A tall cabinet is closed at the top by a panel between its two sides, and is tied to the wall through that same panel. Measure from the panel's front left corner.

- The sides stand 536 mm apart. Doors meet the front edge at 0 and back sheets the rear edge at 320 mm.
- Each side has clearance holes for 4 mm screws at depths 48 and 272, 6 mm below the sides' upper ends. The screws reach 28 mm into this panel, whose upper face is to lie flush with those ends.
- A steel wall bracket 2.5 mm thick sits on top at mid-width. Its two blunt screws, 4 x 12 mm, stand at depths 269.5 and 289.5.
- A child's pull puts 250 N forwards on the panel and lifts the rear bracket screw with about 190 N.
- The buyer may fit the panel with either face up.
- Wipe-clean faces; 30,000 a year.

With the side screws 6 mm below the flush upper face, a 12 mm panel puts them in the middle of its edge. I use melamine-faced MDF, because its dense edge suits screws that leave only 4 mm of board above and below. It is sawn 536 x 319.5 mm, with 0.5 mm left for a front band.

Each end gets two pilots, 3 mm across and 30 mm deep, so a screw reaching 28 mm never bottoms. The 250 N pull shares out at about 63 N a screw.

The bracket screws enter 9.5 mm after passing the steel. Their 2.8 mm pilots run right through the panel. Because they lie at mid-width, the panel can be turned over left to right and still present them in the right place. At an estimated 60 N per mm of thread, 8.8 mm holds about 530 N against the 190 N lift; that needs a test.

The part in OpenSCAD (millimetres):

```openscad
// Top.

$fn = 96;

BOARD = 12;
BAND = 0.5;  // edge band, on the front edges and all round the doors; panel sizes include it
DEPTH = 320;
INNER_W = 536;
PANEL_SCREW_INSET = 48;
PILOT_D = 2.8;
END_PILOT_D = 3;
END_PILOT_DEPTH = 30;
PROFILE_T = 6;
PROFILE_WALL = 1.5;
BRACKET_SCREWS = [35, 55];
BRACKET_HEEL = DEPTH + PROFILE_T - PROFILE_WALL;
TOP_PILOTS = [for (x = BRACKET_SCREWS) [INNER_W / 2, BRACKET_HEEL - x]];
PANEL_ROWS = [PANEL_SCREW_INSET, DEPTH - PANEL_SCREW_INSET];

eps = 0.01;

// The holes in both ends of a cross panel.
module end_holes(rows) {
    for (y = rows, x = [-eps, INNER_W - END_PILOT_DEPTH])
        translate([x, y, -BOARD / 2])
            rotate([0, 90, 0])
                cylinder(d = END_PILOT_D, h = END_PILOT_DEPTH + eps);
}

module base() {
    difference() {
        // a board lies flat, its upper face at z = 0
        translate([0, BAND, -BOARD])
            cube([INNER_W, DEPTH - BAND, BOARD]);
        end_holes(PANEL_ROWS);
    }
}

// through, so that either face may lie up
module pilots() {
    for (p = TOP_PILOTS)
        translate([p[0], p[1], -BOARD - eps])
            cylinder(d = PILOT_D, h = BOARD + 2 * eps);
}

difference() {
    base();
    pilots();
}
```
